One wheel in this clock has teeth on its face, and their depth in the next pinion changes with the arbor's end play. We need something behind the back plate that limits the arbor's backward travel and can be set at assembly, to a total play of 0.05 mm, and then stays put.

Datum: the pivot's axis at the plate's outer face. The pivot is 1.17 mm across and ends 0.2 mm below that face, in an oil sink 2.2 mm wide. The plate has an M1.6 thread 4.2 mm above the axis. The plate's top edge is 14 mm above the axis, with the escapement on it, and a glass door closes 11.5 mm behind the face.

The thrust from the teeth is below 0.02 N. A repairer must be able to remove the stop with a screwdriver and a small spanner. Yearly need: 300.

Setting 0.05 mm by filing or shims would be slow, so the stop is a small bridge that holds an adjusting screw. The screw's tip reaches into the oil sink and meets the end of the pivot, and a thin nut locks it.

The bridge is 2 mm C260 brass, cut from sheet as a rounded strip of 4 x 8.5 mm, then drilled and tumbled. It has two holes 4.2 mm apart: one tapped M1.6 over the pivot, and one of 1.8 mm that clears the fixing screw. Two millimetres give the adjusting screw more than five threads at 0.35 mm pitch, enough to guide it straight.

With so little thrust, one fixing screw holds it. The clearance hole also allows a little shift to centre the adjusting screw on the pivot. The strip ends about 6.4 mm above the axis, well below the escapement.

CAD program (CadQuery, mm):

```python
"""End stop."""

import cadquery as cq

SMALL_SCREW, SMALL_CLEAR = 1.6, 1.8
END_STOP, END_STOP_SPAN = (4, 8.5, 2), 4.2

result = (
    cq.Workplane("XY")
    .center(0, END_STOP_SPAN / 2)
    .box(*END_STOP, centered=(True, True, False))
    .edges("|Z")
    .fillet(1.5)
    .cut(cq.Workplane("XY").circle(SMALL_SCREW / 2).extrude(END_STOP[2]))
    .cut(
        cq.Workplane("XY")
        .center(0, END_STOP_SPAN)
        .circle(SMALL_CLEAR / 2)
        .extrude(END_STOP[2])
    )
)
```
